- Closes one end of a stage's moving table, where a steel cover strip runs in, and holds the strip's guide bar and wiping felt.
- Datum: joint face with the table y 0, outwards positive; table underside z 0; centre x 0.
- Table: 166 wide, load face z 21, which the payload must touch alone. M8 threads at (±68, z 11); 5 mm dowels, 5 proud, at (±77, z 6).
- Strip: 106 wide, top at z −2.35 at the outer end, rising to z 2.5 at the joint.
- Guide bar: 96 × 14 × 6, centre y 19.5, sliding face z −1.75, M3 screws at x ±36.
- Felt: 2 thick, 7 high, directly outside the bar.
- Lid: 122 × 4, underside z 16.7, M4 screws at x ±27, y 13.
- Room: y up to 31.
- Chips and dust outside; no payload.
- 800 a year.

Although it carries no payload, the cap sets the strip's guide bar 0.6 mm above the strip, so its position counts. Two dowels fix it: one in a round hole, the other in a slot cut in the same set-up, which only levels the cap. Two M8 screws, sunk 8 mm, hold it.

It is milled from 6061 flat bar, 166 × 30 mm. The top is at z 20.7, 0.3 mm under the load face, so a flat payload rests on the table alone. A rebate 122.4 mm wide takes the lid flush with that top.

Underneath, a pocket 110 mm wide has its ceiling at z 4.25. The 6 mm guide bar screws flat against it, and the rising strip still passes at the joint. The pocket stops 1.5 mm short of the outer face. That lip backs the felt, which the guide bar holds from the other side.

The M4 lid threads run through to the pocket, over 12 mm long.

The model, in FreeCAD:

```python
"""End cap. The face against the table is y = 0, the outer one y = -END_CAP_L."""

import FreeCAD as App
import Part
from FreeCAD import Vector

PITCH = {3: 0.5, 4: 0.7, 5: 0.8, 6: 1.0, 8: 1.25}
TAP_DRILL = {3: 2.5, 4: 3.3, 5: 4.2, 6: 5.0, 8: 6.8}
CLEAR = {3: 3.4, 4: 4.5, 5: 5.5, 6: 6.6, 8: 9.0}
COUNTERBORE = {3: 6.0, 5: 10.0, 8: 14.0}
LEAD_IN = 0.5
DOWEL_D = 5
DOWEL_SOCKET = 6
DOWEL_DRILL = 4.8
DOWEL_SLOT = 6  # of two dowels far apart, one stands in a slot, H7 wide, that points at the other
TABLE_L = 244
BODY_H = 93
STRIP_Z = BODY_H - 0.5  # underside of the strip where it lies flat; like TABLE_Z, a height above the stage's foot
TABLE_W, TABLE_T, TABLE_Z, END_CAP_L = 166, 21, 95, 30
LID_W, LID_T, LID_PLAY, LID_SCREW = 122, 4, 0.4, (27, 105)
END_CAP_H = TABLE_T - 0.3  # the load rests on the table's bars, clear of the caps and the lid
LID_Z = END_CAP_H - LID_T
CAP_SCREW = (68, 11)
CAP_SCREW_SINK = 8
CAP_DOWEL = (77, 6)
MIDDLE_L = TABLE_L - 2 * END_CAP_L
CHANNEL_W = 110
POCKET_R = 6.5
CAP_LIP = 1.5
STRIP_T = 0.15
GUIDE_T = 6
GUIDE_SCREW_X = 36
GUIDE_THREAD = 6.5
PRESSER_Y = 111.5
PRESSER_GAP = 0.6
CEILING_Z = STRIP_Z + STRIP_T + PRESSER_GAP + GUIDE_T - TABLE_Z
UP = Vector(0, 0, 1)
DOWN = Vector(0, 0, -1)
AHEAD = Vector(0, 1, 0)
BACK = Vector(0, -1, 0)


def both_sides(x, z):
    return [(x, z), (-x, z)]


def drill_depth(size, thread):
    return thread + 3 * PITCH[size]


def blind(shape, d, depth, at, into):
    return shape.cut(Part.makeCylinder(d / 2, depth, at, into))


def tapped(shape, size, thread, at, into):
    """A blind thread, with the drilled hole below it."""
    shape = blind(shape, TAP_DRILL[size], drill_depth(size, thread), at, into)
    return blind(shape, size, thread, at, into)


def seat(shape, d, depth, at, into):
    """A bore with a lead-in chamfer."""
    shape = blind(shape, d, depth, at, into)
    return shape.cut(Part.makeCone(d / 2 + LEAD_IN, d / 2, LEAD_IN, at, into))


def dowel_hole(shape, depth, at, into):
    shape = blind(shape, DOWEL_DRILL, depth + 2, at, into)
    return seat(shape, DOWEL_D, depth, at, into)


def slot_outline(at):
    r = DOWEL_D / 2
    s = (DOWEL_SLOT - DOWEL_D) / 2
    a, b = at + Vector(-s, 0, r), at + Vector(s, 0, r)
    c, d = at + Vector(s, 0, -r), at + Vector(-s, 0, -r)
    return Part.Wire([
        Part.LineSegment(a, b).toShape(),
        Part.Arc(b, at + Vector(s + r, 0, 0), c).toShape(),
        Part.LineSegment(c, d).toShape(),
        Part.Arc(d, at + Vector(-s - r, 0, 0), a).toShape(),
    ])


def dowel_slot(shape, at):
    """A socket with a lead-in, which leaves its dowel free along x."""
    shape = shape.cut(Part.Face(slot_outline(at)).extrude(BACK * DOWEL_SOCKET))
    mouth = [
        e for e in shape.Edges
        if abs(e.CenterOfMass.y - at.y) < 1e-4 and (e.CenterOfMass - at).Length < DOWEL_SLOT / 2 + LEAD_IN
    ]
    return shape.makeChamfer(LEAD_IN, mouth)


cap = Part.makeBox(TABLE_W, END_CAP_L, END_CAP_H, Vector(-TABLE_W / 2, -END_CAP_L, 0))

lid_w = LID_W + LID_PLAY
cap = cap.cut(Part.makeBox(lid_w, END_CAP_L, LID_T, Vector(-lid_w / 2, -END_CAP_L, LID_Z)))

channel_l = 2 * (END_CAP_L - CAP_LIP)
channel = Part.makeBox(CHANNEL_W, channel_l, CEILING_Z, Vector(-CHANNEL_W / 2, -channel_l / 2, 0))
channel = channel.makeFillet(POCKET_R, [e for e in channel.Edges if e.BoundBox.ZLength > CEILING_Z / 2])
cap = cap.cut(channel)

for x, z in both_sides(*CAP_SCREW):
    cap = blind(cap, COUNTERBORE[8], CAP_SCREW_SINK, Vector(x, -END_CAP_L, z), AHEAD)
    cap = blind(cap, CLEAR[8], END_CAP_L, Vector(x, -END_CAP_L, z), AHEAD)

# One dowel locates the cap; the other, in a slot, only levels it
cap = dowel_hole(cap, DOWEL_SOCKET, Vector(CAP_DOWEL[0], 0, CAP_DOWEL[1]), BACK)
cap = dowel_slot(cap, Vector(-CAP_DOWEL[0], 0, CAP_DOWEL[1]))

for x, y in both_sides(LID_SCREW[0], MIDDLE_L / 2 - LID_SCREW[1]):
    cap = blind(cap, 4, LID_Z, Vector(x, y, LID_Z), DOWN)

for x, y in both_sides(GUIDE_SCREW_X, MIDDLE_L / 2 - PRESSER_Y):
    cap = tapped(cap, 3, GUIDE_THREAD, Vector(x, y, CEILING_Z), UP)

result = cap.removeSplitter()
Part.show(result)
```
